Two robot modules meet in a toothed coupling, and this ring pulls them together. It stays on the upper half when they part, and must push the halves apart as it is undone. Heights are from the lower module's face, z = 0.

- Lower half: M80 × 1.5 outside thread, full from z = 3.5 to 9.2.
- Upper half: a Ø78 flange whose top is at z = 15.5; above it a Ø73 neck up to the upper module's face at z = 20, which overhangs the neck by 4 mm or more, at two stations on one side only.

It needs 8 kN of clamping at the heaviest station, from 80 Nm on a hook spanner with a 5 mm pin. At light stations it is turned by hand to 12 Nm. Once tight it must be locked, without marring the aluminium thread that it runs on. Keep within Ø100. Indoors, greased thread, 70 a year.

The job is a nut with an inward lip: the thread pulls on the lower half, and the lip presses on the upper half's flange. It is turned from 6061 tube, threaded and knurled.

- **Lip.** Its Ø73.4 bore clears the neck by 0.2. It is 3.5 thick, and 8,000 / (π × 78 × 3.5) gives 9 MPa of shear.
- **Thread.** It runs from z = 5 to 10 and engages for about 4 mm; spread over that length the pull is 8,000 / (π × 80 × 4.2) = 8 MPa. An Ø81 skirt below it guides the start.
- **Jacking.** The top ends at z = 19, 1 mm under the upper module. Undone by that much, the ring bears on the module and lifts it.
- **Outside.** Ø88 leaves 4 mm of wall at the thread.
- **Turning it.** Six Ø5.1 holes take the spanner's pin; the knurl serves the hand.
- **Locking.** One M4 hole at z = 7.5 takes a brass-tipped set screw that bears on the mating thread.

CAD program (build123d, mm):

```python
"""Collar."""

from functools import cache
from build123d import *

LEAD = 0.4  # lead-in chamfer
COLLAR_D, COLLAR_FOOT, COLLAR_TOP, COLLAR_EDGE = 88, 1.5, 19, 1.5
COLLAR_THREAD = 80
COLLAR_THREAD_Z = (5, 10)
COLLAR_RELIEF_D, COLLAR_SKIRT_D = 80.6, 81
SPANNER_HOLE, SPANNER_HOLES, SPANNER_Z = 5.1, 6, 12.75  # for a hook spanner with a 5 mm pin
LOCK_Z = 7.5
LOCK_ANGLE = 90
PLUG_FLANGE_TOP, PLUG_NECK_D = 15.5, 73


def chamfered(*corners):
    """A half section from corners (diameter, z), or (diameter, z, chamfer), as points (radius, z)."""
    points = [Vector(c[0] / 2, c[1]) for c in corners]
    out = []
    for k, (corner, here) in enumerate(zip(corners, points)):
        sides = (points[k - 1], points[(k + 1) % len(points)])
        out += [here + (side - here).normalized() * corner[2] for side in sides] if len(corner) > 2 else [here]
    return [(round(p.X, 4), round(p.Y, 4)) for p in out]


def half_section(points):
    with BuildSketch(Plane.XZ) as section:
        with BuildLine():
            Polyline(*points, close=True)
        make_face()
    return section.sketch


def radial(r, angle, z):
    """A place on a cylinder, with its z pointing outward."""
    return Rot(0, 0, angle) * Pos(r, 0, z) * Rot(0, 90, 0)


COLLAR_LIP_D, COLLAR_WALL = PLUG_NECK_D + 0.4, (COLLAR_D - COLLAR_THREAD) / 2
SPANNER_ANGLES = [k * 360 / SPANNER_HOLES for k in range(SPANNER_HOLES)]


def collar_section(top=COLLAR_TOP):
    low, high = COLLAR_THREAD_Z
    return chamfered((COLLAR_THREAD, low), (COLLAR_SKIRT_D, low), (COLLAR_SKIRT_D, COLLAR_FOOT, LEAD), (COLLAR_D, COLLAR_FOOT, COLLAR_EDGE), (COLLAR_D, top, COLLAR_EDGE),
                     (COLLAR_LIP_D, top, LEAD), (COLLAR_LIP_D, PLUG_FLANGE_TOP), (COLLAR_RELIEF_D, PLUG_FLANGE_TOP), (COLLAR_RELIEF_D, high), (COLLAR_THREAD, high))


@cache
def make_collar():
    """Its rim is knurled for the hand, and drawn smooth."""
    with BuildPart() as collar:
        revolve(half_section(collar_section()), Axis.Z)
        with Locations(*[radial(COLLAR_D / 2, a, SPANNER_Z) for a in SPANNER_ANGLES]):
            Hole(SPANNER_HOLE / 2, COLLAR_WALL + 1)
        with Locations(radial(COLLAR_D / 2, LOCK_ANGLE, LOCK_Z)):
            Hole(4 / 2, COLLAR_WALL + 1)
    return collar.part


result = make_collar()
```
